An emergency stop button on the front of a robot, 142 mm above the floor, sits in a recess so that a foot can press it but a wall meets the bumper first; this part is that recess. The button fits a 16 mm panel hole, rests on a 20 mm flange and has a 30 mm head that stands 27 mm above its seat, travels 4 mm, latches, and is twisted free with the fingers. The recess is glued into a 56.3 mm hole in the shell's 3 mm wall, the bumper below it trips when a wall is 7.5 mm from the shell, and a stamp can reach 150 N.

Two limits settle the depth. The head may stand at most 7.5 mm out of the shell, or a wall presses it before the bumper trips. It must also stand more than its 4 mm travel above the rim, or a flat sole can't latch it. A well 20 mm deep under a 1.2 mm rim leaves the head 7 mm out of the shell and 5.8 mm above the rim.

The well is 51 to 52 mm wide inside, which gives fingers about 11 mm round the head. Walls and floor are about 2 mm thick, moulded in ABS like a cup, with 1 mm less diameter at the bottom for release.

The 60 mm rim overlaps the shell's hole and bears on its face, so a stamp doesn't load the joint behind. In the floor, 150 N round the button's 20 mm flange bends a ring 15.5 mm wide: 6 x 2.4 x 7.75/2² = 28 MPa, under ABS's yield of about 40. The corner is rounded 1 mm inside and 3 mm outside.

CAD program (build123d, mm):

```python
"""Button bezel. Its rim bears on the shell's face at z = 0, and z points out of the robot."""

from build123d import *

BEZEL_D = 56
BEZEL_RIM = 60
BEZEL_DEEP = 20
CONTROL_HOLE = 16.2
CUT = Mode.SUBTRACT


def rounds(d, z0, z1, points=((0, 0),), mode=Mode.ADD):
    with Locations(*[(x, y, (z0 + z1) / 2) for x, y in points]):
        Cylinder(d / 2, abs(z1 - z0), mode=mode)


def cones(d0, d1, z0, z1, points=((0, 0),), mode=Mode.ADD):
    with Locations(*[(x, y, (z0 + z1) / 2) for x, y in points]):
        Cone(d0 / 2, d1 / 2, z1 - z0, mode=mode)


d = BEZEL_D
rim = BEZEL_RIM
deep = BEZEL_DEEP

with BuildPart() as part:
    cones(d - 1, d, -deep - 2, 0)
    fillet(part.edges().group_by(Axis.Z)[0], 3)
    cones(rim, rim - 0.3, 0, 1.2)
    cones(d - 5, d - 4, -deep, 1.2, mode=CUT)
    fillet(part.faces().filter_by(Plane.XY).sort_by(Axis.Z)[1].edges(), 1)
    rounds(CONTROL_HOLE, -deep - 2, 0, mode=CUT)

result = part.part
```
